Both ends of a swing actuator's stroke are set on this disc, which turns with the shaft. Distances are from the chamber's middle, toward the front.
- Shaft: 20-tooth involute spline, module 0.9, 20°, 19.8 mm over ground tips, ending at 38.5 mm. A shim and circlip hold the disc at 39 mm.
- Front bush: 25 mm bore, from 23.2 mm to its flange's face at 34.7 mm. The disc must run in it, as the spline cannot.
- Two stops, each a cam in front and a jaw behind, are squeezed on by an M6 screw at 29.3 mm radius. Each must slide through 92°. The jaw's two 6.2 mm wide pegs, 15.5° either side of the screw, guide it.
- A plastic scale ring, 39.7 mm inside radius, clips round the edge and must turn with the disc. Two catches inside it, 10.2 mm wide and on opposite sides, reach in to 38.2 mm from the axis. Two 10 mm wide cap legs pass just inside the catches, at 36.5 mm from the axis.
- 15 Nm; 1.1 kN blows at 28.5 mm radius.
- 20,000 a year.

Slots, notches and steps all lie along one axis, which suits pressed and sintered steel. The spline is broached afterwards, and the hub is ground on a splined mandrel, so it runs true to the shaft. Nickel plating finishes it.

The hub is the front journal: 24.96 mm in diameter and 12.5 mm long behind the disc, enough to cover the whole bush. About 2.5 mm of wall remains outside the spline.

The disc is 4 mm thick and 39.5 mm in radius. Two curved slots, 6.6 mm wide, each span 123° between the centres of their ends: 92° of setting plus 31° between the jaw's pegs. The solid bridges between them tie the outer part of the disc to the hub.

The outer 2 mm of the rim is only 2 mm thick, so that the scale's claws can hook over it. Two notches, 10.6 mm wide, pass the cap's legs. They also take the scale ring's catches, with 0.2 mm of play a side, and so keep the ring from turning on the disc.

CAD program (CadQuery, mm):

```python
"""Stop disc. Its long hub is centred on the spline's ground tips, and is the front bearing's journal."""

import math
import cadquery as cq

SWING = 180
DISC_BUSH_D = 25
BUSH_PLAY = 0.04
LEAD = 0.8
MODULE = 0.9
TEETH = 20
PRESSURE_ANGLE = 20
SPLINE_D = MODULE * (TEETH + 2)
BORE_TIPS = 17
DISC_PLAY = 0.02
DISC_R, DISC_Z, DISC_T = 39.5, 35, 4
DISC_TOP = DISC_Z + DISC_T
DISC_HUB_D, DISC_HUB_END, DISC_HUB_ROOT = DISC_BUSH_D - BUSH_PLAY, 22.5, 1
RIM_IN, RIM_T = 37.5, 2  # the thin rim that the scale ring clips on
CLAMP_R = 29.3
SLOT_W = 6.6
PEG_ANGLE = 15.5
NOTCH_W, NOTCH_X = 10.6, 35.4
OVER = 2  # each stop opens this much further
SET_SPAN = SWING / 2 + OVER


def polar(radius, angle):
    return radius * math.cos(math.radians(angle)), radius * math.sin(math.radians(angle))


def arc_slots(width, span):
    """Two curved slots on the clamp screws' circle, one to each side of the scale's zero."""
    inner, outer = CLAMP_R - width / 2, CLAMP_R + width / 2
    start, end = 90 - span / 2, 90 + span / 2
    slot = (
        cq.Workplane("XY")
        .moveTo(*polar(inner, start))
        .threePointArc((0, inner), polar(inner, end))
        .tangentArcPoint(polar(outer, end), relative=False)
        .threePointArc((0, outer), polar(outer, start))
        .tangentArcPoint(polar(inner, start), relative=False)
        .close()
        .extrude(DISC_TOP)
    )
    return slot.union(slot.rotate((0, 0, 0), (0, 0, 1), 180))


def spline(root_d, play):
    """The spline, grown by play on flanks and tips. A tooth stands on +x."""
    pitch, tip, pressure = MODULE * TEETH / 2, SPLINE_D / 2 + play, math.radians(PRESSURE_ANGLE)
    base = pitch * math.cos(pressure)

    def flank(radius, side):
        roll = math.acos(base / radius)
        return polar(radius, side * (90 / TEETH + math.degrees(play / base + math.tan(pressure) - pressure - math.tan(roll) + roll)))

    tooth = (
        cq.Workplane("XY")
        .lineTo(*flank(base, -1))
        .threePointArc(flank(pitch, -1), flank(tip, -1))
        .threePointArc((tip, 0), flank(tip, 1))
        .threePointArc(flank(pitch, 1), flank(base, 1))
        .close()
        .extrude(DISC_TOP)
    )
    body = cq.Workplane("XY").circle(root_d / 2).extrude(DISC_TOP)
    for i in range(TEETH):
        body = body.union(tooth.rotate((0, 0, 0), (0, 0, 1), i * 360 / TEETH))
    return body


hub, rim = DISC_HUB_D / 2, DISC_Z + RIM_T
disc = (
    cq.Workplane("XZ")
    .moveTo(0, DISC_HUB_END)
    .lineTo(hub - 0.3, DISC_HUB_END)
    .lineTo(hub, DISC_HUB_END + LEAD)
    .lineTo(hub, DISC_Z - DISC_HUB_ROOT)
    .tangentArcPoint((hub + DISC_HUB_ROOT, DISC_Z), relative=False)
    .lineTo(DISC_R, DISC_Z)
    .lineTo(DISC_R, rim)
    .lineTo(RIM_IN, rim)
    .lineTo(RIM_IN, DISC_TOP)
    .lineTo(0, DISC_TOP)
    .close()
    .revolve(360, (0, 0, 0), (0, 1, 0))
)

notch_centre = NOTCH_X + DISC_R / 2
notches = (
    cq.Workplane("XY")
    .pushPoints([(notch_centre, 0), (-notch_centre, 0)])
    .rect(DISC_R, NOTCH_W)
    .extrude(DISC_TOP)
    .edges("|Z")
    .fillet(0.8)
)

result = (
    disc
    .cut(notches)
    .cut(arc_slots(SLOT_W, SET_SPAN + 2 * PEG_ANGLE))
    .cut(spline(BORE_TIPS, DISC_PLAY))
)
```
